- Need: 150 a year, for the brake in a robot joint.
- It backs a disc spring washer, 32 outside and 25.2 inside, that pushes on it with 500 N along the shaft.
- The spring must be 0.8 mm high as fitted; that height ends at z = 37.8.
- Shaft: 25 mm up to a shoulder at z = 37.8, then 24.04 mm.
- A circlip, 24 x 1.2, sits in a groove that begins at z = 39.8.
- It turns with the shaft, up to 2525 rpm, and must not creep, or the brake's slip torque changes.

The spring's height sets the brake's slip torque, so the collar must stop at a fixed place. It is pressed down until it meets the shaft's shoulder at z = 37.8, which leaves the spring its 0.8 mm without any measuring. Turning leaves a radius in the shoulder's corner. On a radius of 0.2 mm a bore with sharp edges stops up to 0.2 mm high, so the spring is too slack and the collar stands in the circlip's groove. The bore therefore has a chamfer of 0.3 mm at the end that goes on first, and the shaft's designer is asked for a radius of 0.2 mm at most in the corner; a shoulder 0.2 mm wide then still stops the collar.

The bore is 24 mm on a 24.04 mm seat, so the press fit turns it with the shaft. The spring pushes it away from the shoulder. The collar is therefore 2 mm thick and fills the space up to the groove, where the circlip backs it.

Its outside is 32 mm, the same as the spring's, so the washer is supported to its edge. It is a plain ring turned from C45, which takes the press fit and the spring's edge.

The model, in CadQuery:

```python
"""Large brake collar."""

import cadquery as cq

BEARING_BORE = 25  # 6805
LEDGE = 26
COVER_T = 6
BRAKE_T = 3
COLLAR = 32
BRAKE_LIFT = 2
BRAKE_SPRING = 0.8
BRAKE_COLLAR = 2
BORE_CHAMFER = 0.3  # clears the radius in the corner of the shaft's shoulder

cover_top = LEDGE + COVER_T
collar_z = cover_top + BRAKE_LIFT + BRAKE_T + BRAKE_SPRING  # the shaft's shoulder for the brake's collar
bore, outside = (BEARING_BORE - 1) / 2, COLLAR / 2

result = (
    cq.Workplane("XY", origin=(0, 0, collar_z))
    .circle(outside)
    .circle(bore)
    .extrude(BRAKE_COLLAR)
    .faces("<Z")  # the low end goes on first
    .edges(cq.selectors.RadiusNthSelector(0))
    .chamfer(BORE_CHAMFER)
)
```
